- Hand lever that locks a drone's open arm by passing dead centre.
- Datum: its 6 mm axle, in a knuckle 24 mm wide and 7.5 mm in radius, with a wave washer at each side (0.5 mm flat, 1.3 free).
- It carries a sprung plunger on a line through the axle: a 9 mm body from 18.6 to 64.1 mm, a 10 mm spring stack to 82, and an 8 mm cross pin at 85. A 7 mm nut beyond it must be reached with a socket.
- The plunger bears on a pin in the arm's lug, 16 mm from the axle; the lug is 22 mm wide.
- Shut, the lever rests on the arm's 50 mm tube, whose crest runs 18.5 mm below the axle.
- A switch in the tube, 104 mm out, must sense a 6 × 3 mm magnet.
- Loads: 1.5 kN from the plunger; 100 N by hand.
- Outdoors; 8,000 yearly.

The lever has to enclose the plunger, straddle the lug and stay light. A channel open toward the tube does all three, and one slide draws it from a die that parts at mid-width, so it is die-cast in A380, with the holes finished afterwards.

At the axle it is 36 mm wide and, with the channel's draft, 26.1 mm inside, which clears the lug and leaves 1.0 mm for each wave washer, so both stay sprung. The cheeks are 5.0 mm thick there: 1.5 kN over two of them on a 6 mm axle is 25 MPa. Past the plunger's body it narrows to 19 mm, with a slot for the springs that is 10.6 mm wide at its floor.

A bridge across the channel, 34 to 39 mm out, guides the plunger in a 9.2 mm hole. The cross pin is pressed in at 85 mm.

The tail rises away from the tube, so fingers and a socket get under it, and ends in a hook 142 mm out. The magnet sits in a pocket at 104.5 mm, facing the tube.

CAD program (CadQuery, mm):

```python
"""Latch lever."""

from math import radians, tan
import cadquery as cq

DRAFT = 1.5
AXLE_D = 6
MAGNET_AT, MAGNET_D, MAGNET_H = (104.5, 7.5), 6, 3  # under the lever's tail
KNUCKLE_HALF = 12
LEVER_ARM, LEVER_R, LEVER_HALF, LEVER_NECK, LEVER_BACK = 85, 7.2, 18, 9.5, 14
LEVER_WEB, LEVER_SLOT, LEVER_GAP = 2.8, 10.6, 0.75  # a wave washer in the gap at each side of the knuckle keeps the open lever where it is put
LEVER_BRIDGE, BRIDGE_HOLE = (34, 39), 9.2  # the wall across the channel that guides the stud
CHANNEL_END = LEVER_ARM + 14  # a 7 mm socket passes under the tail to the stud's nut
CROSS_PIN_D = 8


def oblong(x0, x1, y0, y1):
    return [(x0, y0), (x1, y0), (x1, y1), (x0, y1)]


def inset(outline, by):
    """The counterclockwise outline with every edge moved inward."""
    points = [cq.Vector(*p) for p in outline]
    inward = [cq.Vector(0, 0, 1).cross(b - a).normalized() for a, b in zip(points, points[1:] + points[:1])]
    return [p + (inward[k - 1] + inward[k]) * (by / (1 + inward[k - 1].dot(inward[k]))) for k, p in enumerate(points)]


def between(first, second):
    """The flat-sided solid between two outlines with parallel edges."""
    walls = [(first[k - 1], first[k], second[k], second[k - 1]) for k in range(len(first))]
    faces = [cq.Face.makeFromWires(cq.Wire.makePolygon(corners, close=True)) for corners in (first, second, *walls)]
    return cq.Workplane(obj=cq.Solid.makeSolid(cq.Shell.makeShell(faces)))


def prism(outline, start, end, draft, on="XY"):
    """The outline drawn from one height to another; draft narrows it on the way."""
    plane = cq.Plane.named(on)
    lean = abs(end - start) * tan(radians(draft))
    return between(*([plane.toWorldCoords((p.x, p.y, z)) for p in inset(outline, by)] for z, by in ((start, 0), (end, lean))))


def lever_bridge():
    return prism(oblong(*LEVER_BRIDGE, -LEVER_HALF - 2, LEVER_HALF + 2), -LEVER_BACK, 6.4, DRAFT, on="XZ")


def lever_channel():
    """The open side of the lever, with the window over the stud's springs."""
    slot, floor = LEVER_SLOT / 2, LEVER_WEB - LEVER_BACK
    half = ((-12, KNUCKLE_HALF + LEVER_GAP), (54, KNUCKLE_HALF + LEVER_GAP), (68, slot), (CHANNEL_END, slot))
    channel = prism([*((u, -z) for u, z in half), *reversed(half)], floor, 60, -DRAFT, on="XZ")
    return channel.union(prism(oblong(LEVER_ARM - 14, LEVER_ARM + 3, 0.1 - slot, slot - 0.1), floor + 1, -LEVER_BACK - 0.5, DRAFT, on="XZ"))


def lever_casting():
    profile = [(-1, -6.9), (52, -6.9), (62, -3), (72, -3), (LEVER_ARM - 3, -6), (LEVER_ARM + 5, -4.4), (100, MAGNET_AT[1]), (109.5, MAGNET_AT[1]), (125, 22), (137, 22), (137, 17), (142, 17),
               (142, 24), (139, 27), (123, 27), (109, LEVER_BACK), (2, LEVER_BACK), (-5.5, 4)]
    widths = ((-10, LEVER_HALF), (57, LEVER_HALF), (72, LEVER_NECK), (99, LEVER_NECK), (108, 6.5), (155, 6.5))
    half = prism(profile, 0, LEVER_HALF, 1.2).edges("not #Z").fillet(2)
    boss = cq.Solid.makeCone(LEVER_R, LEVER_R - LEVER_HALF * tan(radians(1.2)), LEVER_HALF)
    for u in (0, LEVER_ARM):
        half = half.union(cq.Workplane(obj=boss.translate(cq.Vector(u, 0, 0))))
    plan = (
        cq.Workplane("XZ")
        .workplane(offset=-40)
        .polyline([*widths, *((u, -z) for u, z in reversed(widths))])
        .close()
        .extrude(60)
    )
    return half.union(half.mirror("XY")).intersect(plan).cut(lever_channel().cut(lever_bridge()))


axle_hole = cq.Workplane("XY").circle(AXLE_D / 2).extrude(LEVER_HALF, both=True)
cross_pin_hole = cq.Workplane("XY", origin=(LEVER_ARM, 0, 0)).circle(CROSS_PIN_D / 2).extrude(LEVER_NECK, both=True)
magnet_pocket = cq.Workplane("XZ", origin=(*MAGNET_AT, 0)).circle((MAGNET_D + 0.1) / 2).extrude(-(MAGNET_H + 0.2))
stud_hole = cq.Workplane("YZ").circle(BRIDGE_HOLE / 2).extrude(LEVER_BRIDGE[1] + 1)

result = lever_casting().cut(axle_hole).cut(cross_pin_hole).cut(magnet_pocket).cut(stud_hole)
```
